Luggage in the roof basket rests on two lengthwise bars above the cross ribs. I need the front stretch of one: two a basket, 40,000 a year.

Put x = 0 at the foremost cross tube. Further 12 mm tubes lie at x = 80, 165, 250, 335 and 420, all with their tops level, and the bar is welded to every one of them. At the back it slides into a sleeve with a 10.6 mm bore, which starts at x = 428; the next stretch of bar begins inside it at x = 458 and must not be touched. The owner makes that joint blind while plugging the sections together. The side rails of the section plug in about 10 mm sooner and guide it.

The worst load is one foot of a heavy box, 223 N midway between two ribs, and 1.5 times that over bumps. The bar is powder coated with its section and gets wet.

Every support is at one height, so a straight tube does the job, and nothing needs bending. The sleeve's 10.6 mm bore suits a 10 mm tube: 0.6 mm of play, about half of it left after coating.

With a 1.5 mm wall the section modulus is 75 mm³. A 223 N foot in the middle of an 85 mm bay makes 4.7 N m at most, so 64 MPa, or 95 over bumps, against 235 for S235.

The length is 467 mm. That runs from 10 mm ahead of the first cross tube, leaving room for the weld, to x = 457, which is 29 mm inside the sleeve and 1 mm short of the next bar. A 1 mm chamfer on the outer edge leads it into the sleeve. Both ends have it, so the welder can't fit the tube the wrong way round.

The model, in OpenSCAD:

```openscad
// Front runner. Its front end lies on x = 0, 10 mm ahead of the foremost cross tube; the places below count from the basket's own origin.

$fn = 96;

END_GAP = 1;
RIB_PITCH = 85;
RIBS = 5;
RUNNER_WALL = 1.5;
MIDDLE_RIBS = [for (i = [0 : RIBS - 1]) -170 + i * RIB_PITCH];
NOSE_BAR_X = -665;
RUNNER_D = 10;
RUNNER_NOSE = NOSE_BAR_X - 10;  // the front end, ahead of the foremost cross tube
COUPLER_L = 60;
COUPLER_GAP = 7;
RUNNER_LEAD = 1;
COUPLER_X = MIDDLE_RIBS[0] - COUPLER_GAP - COUPLER_L / 2;  // where the runners meet
FRONT_RUNNER_L = COUPLER_X - RUNNER_NOSE - END_GAP;

module runner(length) {
    r = RUNNER_D / 2;
    bore_r = r - RUNNER_WALL;

    rotate([0, 90, 0])
        rotate_extrude()
            polygon([
                [bore_r, 0],
                [r - RUNNER_LEAD, 0],
                [r, RUNNER_LEAD],
                [r, length - RUNNER_LEAD],
                [r - RUNNER_LEAD, length],
                [bore_r, length]
            ]);
}

runner(FRONT_RUNNER_L);
```
